Between a black LED grid and the 1 mm translucent face of a bedside robot there is a 1 mm gap that would let light leak from dot to dot. Fill it with a part that is stuck on the grid, whose front is 56.3 by 26.5 mm, with 2.3 mm cells at 3.2 mm pitch in two 7 by 7 fields centred 32 mm apart and an open screw pocket 8 by 24 mm between them. The face slides down over it at assembly and then presses on it for good; dots should look 2.5 mm wide from outside, where light spreads about 0.4 mm a side in the skin, and nothing behind may show when they're off.

A rigid spacer would leave a gap wherever the mouldings vary, and any gap leaks light. Soft foam, 1.45 mm thick and 1.5 mm with its film, is squeezed by 0.5 mm and follows the face. At about 5 kPa over the 870 mm² that the grid backs, outside its cells and screw pocket, it pushes with about 4 N, which the thin skin can bear.

The sheet is 56 by 26.2 mm, just inside the grid's edge, and covers the screw pocket. The foam has 98 holes of 1.7 mm: the wanted 2.5 mm dot less 0.4 mm a side for the spread of light. That figure needs a test on the real resin. The holes are smaller than the cells, so the foam also covers the cells' edges.

Die cutting makes holes and outline in two strokes from self-adhesive sheet. The foam is black to block light, with a white film in front that matches the face. A single stroke would also punch the film, and its 98 holes would show through the translucent face as dark 1.7 mm dots when the LEDs are off, which the brief forbids. So tube punches make the holes in the foam alone, a whole translucent white film, 0.05 mm thick, is laid over its front, and a second stroke cuts the outline. The film is too thin to carry much light across the 1.5 mm between holes. How bright the dots are through that film needs a test.

The model, in CadQuery:

```python
"""Eye mask. Soft black foam with a white film on its face, whole over the holes, drawn at its free thickness. It carries each cell right up to the skin, and hides the grid and its screws."""

import cadquery as cq

LEAD_IN = 0.4
FACE_W = 56.4
EYE_X = 16
DOT_PITCH = 3.2
DOT_D = 2.5
DOT_SPREAD = 0.4  # a side, as the light crosses the skin
DOTS = 7  # rows and columns of a field, lit or not
BOARD_CORNER = 2
GRID_W = FACE_W
GRID_H = 26.6
MASK_T = 1.5  # with its film
FILM_T = 0.05
DOT_SPOTS = [(side * EYE_X + (i - DOTS // 2) * DOT_PITCH, (DOTS // 2 - j) * DOT_PITCH) for side in (-1, 1) for j in range(DOTS) for i in range(DOTS)]

mask = (
    cq.Workplane("XY")
    .box(GRID_W - LEAD_IN, GRID_H - LEAD_IN, MASK_T, centered=(True, True, False))
    .edges("|Z")
    .fillet(BOARD_CORNER)
)

# The film closes the holes in front, so that they don't show when the eyes are off
dots = (
    cq.Workplane("XY")
    .pushPoints(DOT_SPOTS)
    .circle(DOT_D / 2 - DOT_SPREAD)
    .extrude(MASK_T - FILM_T)
)

result = mask.cut(dots)
```
